The bushing mounts a toggle switch in a 12.7 mm panel hole and carries its lever. Datum: the outer face of the switch's 0.6 mm steel cover, z towards the user.

- Cover: a hole with 24 serrations, 10.0 to 10.8 mm across; below it a hollow 12.7 mm wide and 0.6 mm deep.
- Panel: up to 5 mm, clamped between 15/32-32 nuts 2.0 and 2.3 mm thick. A tooth 1.6 mm wide, its tip 5.2 mm from the axis, engages on the −x side from z 2.6 up.
- Lever: turns 12.5° each way on a 2.5 × 10 mm pin along y at z 3.6. Its ball is 6.9 mm; its bat has a 2.0 mm radius at the pivot and widens 2.5° a side.
- A 6.4 mm spring hangs from z 1.4 and swings with the lever.

Nut torque is 2 N m. A hand pushes the lever against its stop with 100 N, 22.7 mm above the pivot. 250,000 a year.

One piece has to be thread, bearing and end stop, and then be swaged into the cover. C260 brass bears the swaging. I turn and thread it from bar, saw the keyway, ream the pin hole to 2.48 mm for a tight pin, and nickel-plate it.

The mouth is a 15° cone, the sum of 12.5° and 2.5°, so the bat lies along it instead of striking an edge. The lip takes 100 × 22.7 / 9.3 = 244 N. Behind the keyway it is only 0.57 mm thick, the place to test.

Land, nuts and the thickest panel need 9.9 mm; the 12.2 mm height leaves room for adjustment. The lowest 0.6 mm has no thread and the keyway runs out 0.1 mm above the shoulder, so a full ring, 0.55 mm wide, seats on the cover.

Below the pin's axis the bore opens from 7.0 to 8.5 mm to clear the swinging spring. The foot fills the serrations and spreads to 11.6 mm beneath.

The model, in CadQuery:

```python
"""Bushing. Origin on the shoulder. The foot is turned as a plain tube, then swaged into the cover's serrations and out under them."""

from math import cos, radians, sin, tan
import cadquery as cq

COVER_T = 0.6
THREAD_D = 11.9
BUSH_H, BUSH_CHAMFER = 12.2, 0.6
KEYWAY_W, KEYWAY_DEPTH = 1.8, 1.0
KEYWAY_END, KEYWAY_R = 4.0, 8.0  # where the keyway runs out
BORE_D, FOOT_D, FOOT_BORE, FOOT_CONE, FOOT_PLAY = 7.0, 9.9, 8.5, 3.2, 0.1
SERRATION_D, SERRATIONS, SWAGE_D, SWAGE_BORE, SWAGE_H = 10.8, 24, 11.6, 9.3, 0.5
THROW, BAT_L, TIP_D, BAT_TAPER = 12.5, 22.7, 6.0, 2.5
PIVOT_H = 3.6
PIN_SEAT = 2.48
HOLE_D = FOOT_D + FOOT_PLAY
FOOT_L = (COVER_T * (0.35 * HOLE_D**2 + 0.65 * SERRATION_D**2) + SWAGE_H * SWAGE_D**2
          - (COVER_T + SWAGE_H) * (FOOT_BORE + SWAGE_BORE) ** 2 / 4) / (FOOT_D**2 - FOOT_BORE**2)  # the same metal before swaging
KEY_X = THREAD_D / 2 - KEYWAY_DEPTH


def sind(a):
    return sin(radians(a))


def cosd(a):
    return cos(radians(a))


def tand(a):
    return tan(radians(a))


def bat_r(height):
    """Radius of the bat at a height above the pivot."""
    return TIP_D / 2 / cosd(BAT_TAPER) - (BAT_L - height) * tand(BAT_TAPER)


def teeth(count, root_d, crest_d):
    """The outline of straight teeth with a flat crest."""
    return [(d / 2 * cosd((k + part) * 360 / count), d / 2 * sind((k + part) * 360 / count))
            for k in range(count) for d, part in ((crest_d, -0.15), (crest_d, 0.15), (root_d, 0.5))]


SERRATED_HOLE = teeth(SERRATIONS, HOLE_D, SERRATION_D)
MOUTH_ANGLE = THROW + BAT_TAPER
MOUTH_R = bat_r(0) * cosd(BAT_TAPER) / cosd(MOUTH_ANGLE) + (BUSH_H - PIVOT_H) * tand(MOUTH_ANGLE)
MOUTH_DEPTH = (MOUTH_R - BORE_D / 2) / tand(MOUTH_ANGLE)
swaged = True

r, bore = THREAD_D / 2, FOOT_BORE / 2
bushing = (
    cq.Workplane("XZ")
    .polyline([(bore, 0), (BORE_D / 2, FOOT_CONE), (BORE_D / 2, BUSH_H - MOUTH_DEPTH), (MOUTH_R, BUSH_H),
               (r - BUSH_CHAMFER, BUSH_H), (r, BUSH_H - BUSH_CHAMFER), (r, 0)])
    .close()
    .revolve(360, (0, 0, 0), (0, 1, 0))
)
keyway = (
    cq.Workplane("XZ")
    .center(-KEY_X - KEYWAY_R, KEYWAY_END + BUSH_H / 2)
    .slot2D(BUSH_H + 2 * KEYWAY_R, 2 * KEYWAY_R, 90)
    .extrude(KEYWAY_W / 2, both=True)
)
pin_seat = cq.Workplane("XZ", origin=(0, 0, PIVOT_H)).circle(PIN_SEAT / 2).extrude(THREAD_D, both=True)
bushing = bushing.cut(keyway).cut(pin_seat)

if swaged:
    serrations = cq.Workplane("XY").polyline(SERRATED_HOLE).close().extrude(-COVER_T)
    swage = cq.Workplane("XY", origin=(0, 0, -COVER_T)).circle(SWAGE_D / 2).extrude(-SWAGE_H)
    foot_bore = (
        cq.Workplane("XZ")
        .polyline([(0, 0), (bore, 0), (SWAGE_BORE / 2, -COVER_T - SWAGE_H), (0, -COVER_T - SWAGE_H)])
        .close()
        .revolve(360, (0, 0, 0), (0, 1, 0))
    )
    bushing = bushing.union(serrations).union(swage).cut(foot_bore)
else:
    bushing = bushing.union(cq.Workplane("XY").circle(FOOT_D / 2).circle(bore).extrude(-FOOT_L))

result = bushing
```
